- Block on the flank of a moving table that meets a fixed stop at the end of each outward stroke.
- Datum: the floor of its seat in the table, and the line of its two fixing threads.
- Seat: 1 mm deep, 20.1 long, walls at both ends. M4 threads 6.1 deep and 8.5 apart, the front one 6.1 behind the front wall; M4 x 12 screws, tightened to 2.1 N m.
- Stop: urethane tip 6 mm across, centred 9.5 out from the floor and 1 below the thread line. It strikes rearward with up to 480 N.
- Table top 5.5 above the thread line, fixed housing 6.3 below it; stay clear of both.
- Must not creep, or the stroke changes.
- 3,000 a year, indoors.

The struck face has to cover the tip, whose outer edge is 12.5 mm from the seat, so the block stands out 13.5. Its height of 9 mm leaves 1 mm under the table top and 1.8 over the housing.

It is 20 mm long in a 20.1 seat and is tightened against the rear wall, the one toward which it is struck. The blow then can't push it along.

The offset also tries to lever it off: 480 N x 9.5 mm = 4.6 N m about the rear edge. That loads the front screw, 14 mm away, with about 280 N, against 2.1 N m / (0.2 x 4 mm) = 2,600 N of preload. Counterbores 6.5 mm deep sink the heads and leave 5 mm of thread in the table.

A plain block like this needs little machining: C45 bright flat bar, 14 x 9 mm, sawn, milled to 13.5, faced at both ends, drilled and nickel plated against rust.

The model, in CadQuery:

```python
"""Striker. Its seat lies on x = 0."""

import cadquery as cq

CLEAR = {2: 2.4, 4: 4.5}  # clearance holes
HEAD_ROOM = 7.5  # counterbores for M4 heads
TABLE_L = 148
TABLE_REAR = 1
TABLE_FRONT = TABLE_REAR + TABLE_L
STRIKER_W, STRIKER_L, STRIKER_H = 13.5, 20, 9
STRIKER_BACK = 99  # behind the table's front end
STRIKER_FACE = TABLE_FRONT - STRIKER_BACK
STRIKER_Y = STRIKER_FACE - STRIKER_L / 2
STRIKER_HOLES = (STRIKER_FACE - 6, STRIKER_FACE - 14.5)  # clearance holes over the table's M4 threads
STRIKER_SINK = 6.5

striker = (
    cq.Workplane("XY")
    .box(STRIKER_W, STRIKER_L, STRIKER_H, centered=(False, True, True))
    .copyWorkplane(cq.Workplane("YZ", origin=(STRIKER_W, 0, 0)))
    .pushPoints([(y - STRIKER_Y, 0) for y in STRIKER_HOLES])
    .cboreHole(CLEAR[4], HEAD_ROOM, STRIKER_SINK)
)

result = striker
```
